We need the plate that closes the underside of a small racing quadcopter's frame, 2,000 a year. Measured from the craft's centre, x to the side and y to the tail, twelve M3 arm bolts come down at (±8.3, ±61.0), (±16.9, ±70.2) and (±20.1, ±56.5), and two M3 post screws at (±21, 0). A small upright board, 1.6 thick, stands at the nose between y = -79 and -80.6 and needs locating by its 8 mm wide tab. Four speed controllers, 20 x 32 mm, hang above at (±12, ±26) and get warm. The frame's upper plate lies 10 mm above this one. Each motor pulls up with 4.4 N, 78.5 mm outboard of the nearest bolts, and the two plates share that bending. It flies in dry weather, lands on hard ground and has to come off for repairs.

Bending from one arm is 4.4 × 78.5 = 345 N·mm. Two plates with their middles 11.6 mm apart carry it as a pull and a push of about 30 N, which is little for a sheet this wide. So 1.6 mm glass-epoxy is enough. It doesn't conduct, which suits a cover under live boards.

The plate is drilled and routed flat. It is 50 mm wide and 161 long, narrows toward the tail from y = 55, and has 3 mm corners. All fourteen screw holes are 3.2 mm. The slot for the upright board is 1.9 wide, 0.15 of play on each face, with round ends beyond its 8 mm straight part so that the square tab goes in without filing.

Four slots of 31 x 4 mm at (±19, ±28) open the bay to the air beneath the controllers. No lead or connector is fixed to the plate, so it lifts away freely.

The model, in build123d:

```python
"""Belly plate."""

from math import atan2, cos, degrees, radians, sin
from build123d import *

SIDES = (-1, 1)
M3_CLEAR = 3.2
PLATE_T = 1.6
BOARD_T = 1.6
FOOT_L = 22
Z_ARM = FOOT_L
MOTOR_X, MOTOR_Y, SWEEP = 95, 81, 13
CORNERS = {"front left": (1, -1), "front right": (-1, -1), "rear right": (-1, 1), "rear left": (1, 1)}
ARM_BOLTS = [(78.5, -7), (78.5, 7), (89, 0)]
DECK_HALF = [(25, -85), (25, 55), (20.5, 76)]
DECK_R = 3
POST_X = 21
POSTS = [(s * POST_X, 0) for s in SIDES]
BELLY_SLOT_X, BELLY_SLOT_Y, BELLY_SLOT = 19, 28, (31, 4)
LIGHT_Y = -79
LIGHT_TAB_W = 8
LIGHT_PLAY = 0.15


def arm_place(corner):
    sx, sy = CORNERS[corner]
    return Location((sx * MOTOR_X, sy * MOTOR_Y, Z_ARM), (0, 0, degrees(atan2(-sy * sin(radians(SWEEP)), -sx * cos(radians(SWEEP))))))


def spot(place, *point):
    return (place * Pos(*point)).position


DECK_BOLTS = [tuple(spot(arm_place(c), *b))[:2] for c in CORNERS for b in ARM_BOLTS]


def tab_slots(places, width, thickness, play):
    """Round-ended slots whose straight part takes a square tab."""
    with BuildSketch() as s:
        with Locations(places):
            SlotCenterToCenter(width, thickness + 2 * play)
    return s.sketch


def deck_outline():
    with BuildSketch() as s:
        Polygon(*DECK_HALF, *[(-x, y) for x, y in reversed(DECK_HALF)], align=None)
        fillet(s.vertices(), DECK_R)
    return s.sketch


with BuildPart() as plate:
    extrude(deck_outline(), PLATE_T)
    with BuildSketch():
        with GridLocations(2 * BELLY_SLOT_X, 2 * BELLY_SLOT_Y, 2, 2):
            SlotOverall(*BELLY_SLOT, rotation=90)
    extrude(amount=PLATE_T, mode=Mode.SUBTRACT)
    extrude(tab_slots([(0, LIGHT_Y - BOARD_T / 2)], LIGHT_TAB_W, BOARD_T, LIGHT_PLAY), PLATE_T, mode=Mode.SUBTRACT)
    with Locations(*DECK_BOLTS, *POSTS):
        Hole(M3_CLEAR / 2)

result = plate.part
```
